- Keeps a 185 g battery pack, 28 × 28 in section, from sliding out of a walking robot's side. Three a year.
- Datum: the pack's centreline and the shelf under it. The wall's opening is 31 wide, from 1.5 below the shelf to 29.5 above.
- Two M3 threads in the wall, both 8 above the shelf: one 24 ahead of the centreline, the other 31.5 behind.
- A foam pad, 26 × 18, is glued inside, centred 10 above the shelf, and presses on the pack.
- The pack's leads, 4 mm thick, come out through the same opening, centred 24.5 above the shelf, and stay plugged in.
- Opened between halves without tools. A jerk of 6 g makes the pack push with 11 N.

An 11 N push asks little of a plate, so this is a flat laser cut in 2 mm 5052, black anodised. The leads decide its height. They leave through the top of the opening, and their underside lies 22.5 above the shelf, so I stop the door at 20. That leaves 2.5 mm, and the door comes off without unplugging anything. It still backs the whole pad, which ends at 19.

Below, it reaches 4 mm under the shelf and laps the opening's edge by 2.5 mm. Its length of 66 covers both threads with about 5 mm beyond each. The two 3.4 holes take thumb screws. Corners are rounded to 4 mm, because fingers work here in a hurry.

The part in CadQuery (millimetres):

```python
"""Pack door. The shelf lies at Z = 60 and the pack's centreline at Y = -2; -Y points ahead, and X into the robot."""

import cadquery as cq

SHEET = 2
WINDOW_R = 4
CLEAR = {2: 2.2, 2.5: 2.9, 3: 3.4}  # clearance drills, ISO 273
FLANGE_HOLE = 10.5
CASE_BACK = -19
BULKHEAD_Y = -CASE_BACK
JAMB_FRONT = -31
DOOR_Y, DOOR_Z, DOOR_ROW, DOOR_FRONT = (JAMB_FRONT, 35), (56, 80), 68, -26  # the pack's leads pass over its door

DOOR_SCREWS = [(y, DOOR_ROW) for y in (DOOR_FRONT, BULKHEAD_Y + FLANGE_HOLE)]

result = (
    cq.Workplane("YZ")
    .center(sum(DOOR_Y) / 2, sum(DOOR_Z) / 2)
    .rect(DOOR_Y[1] - DOOR_Y[0], DOOR_Z[1] - DOOR_Z[0])
    .extrude(SHEET)
    .edges("|X")
    .fillet(WINDOW_R)
    .faces(">X")
    .workplane(origin=(0, 0, 0))
    .pushPoints(DOOR_SCREWS)
    .hole(CLEAR[3])
)
```
